Two of these pins stand opposite each other on a tubular stainless receptacle and hold a bayonet plug by the slots of its nut.

Requirements, measured outward from the tube's axis:
- The tube is 13.5 outside and 11.5 inside. It has a 2.0 radial hole with a flat seat, 3 across, at 6.5.
- The pin's outer end lies at 8, which gives 16 over the pair.
- The nut's slots are made for a 2.4 diameter.
- Nothing may enter the 11.5 bore, where spring fingers slide.
- A tug on the cable loads each pin with 75 N along the tube.
- The joint must be permanent and stand 450 °C.
- 1,600 a year.

The height matters most, because the plug's notches pull on it. A shoulder sets it without a gauge: the 2.4 head is 1.5 high and sits on the flat at 6.5, so its end comes to 8.

Below the shoulder a 1.95 shank locates the pin in the hole. It is 0.7 long and stops 0.05 short of the bore, clear of the fingers. With the load halfway up the exposed head, the shank bends under 75 × 0.88 / 0.73 = 90 MPa, even before the weld round the head helps.

The pin is turned from 304L rod, shank outward, and parted off; the steel suits a laser weld to the tube. A 0.2 chamfer on the head leads it into the slot, and 0.1 on the shank leads it into the hole.

CAD program (build123d, mm):

```python
"""Stud. Origin: the shoulder, 6.5 from the tube's axis; +z points outward."""

from build123d import *

JOINT_PLAY = 0.05  # on the diameter, in brazed and welded seats
STUD_D = 2.4
STUD_SPAN = 16
STUD_HOLE_D = 2
STUD_SHANK_L = 0.7  # locates the stud and stops just short of the bore
STUD_SEAT_R = 6.5
STUD_CHAMFER = 0.2
STUD_SHANK_D = STUD_HOLE_D - JOINT_PLAY
STUD_H = STUD_SPAN / 2 - STUD_SEAT_R
HANGING = (Align.CENTER, Align.CENTER, Align.MAX)
STANDING = (Align.CENTER, Align.CENTER, Align.MIN)


def rims(part, d):
    """The circular edges of one diameter, from the shank's end to the head's."""
    circles = part.edges().filter_by(GeomType.CIRCLE)
    return circles.filter_by(lambda edge: abs(2 * edge.radius - d) < 1e-4).sort_by(Axis.Z)


with BuildPart() as stud:
    Cylinder(STUD_D / 2, STUD_H, align=STANDING)
    Cylinder(STUD_SHANK_D / 2, STUD_SHANK_L, align=HANGING)
    chamfer(rims(stud, STUD_D)[-1], STUD_CHAMFER)
    chamfer(rims(stud, STUD_SHANK_D)[0], STUD_CHAMFER / 2)

result = stud.part
```
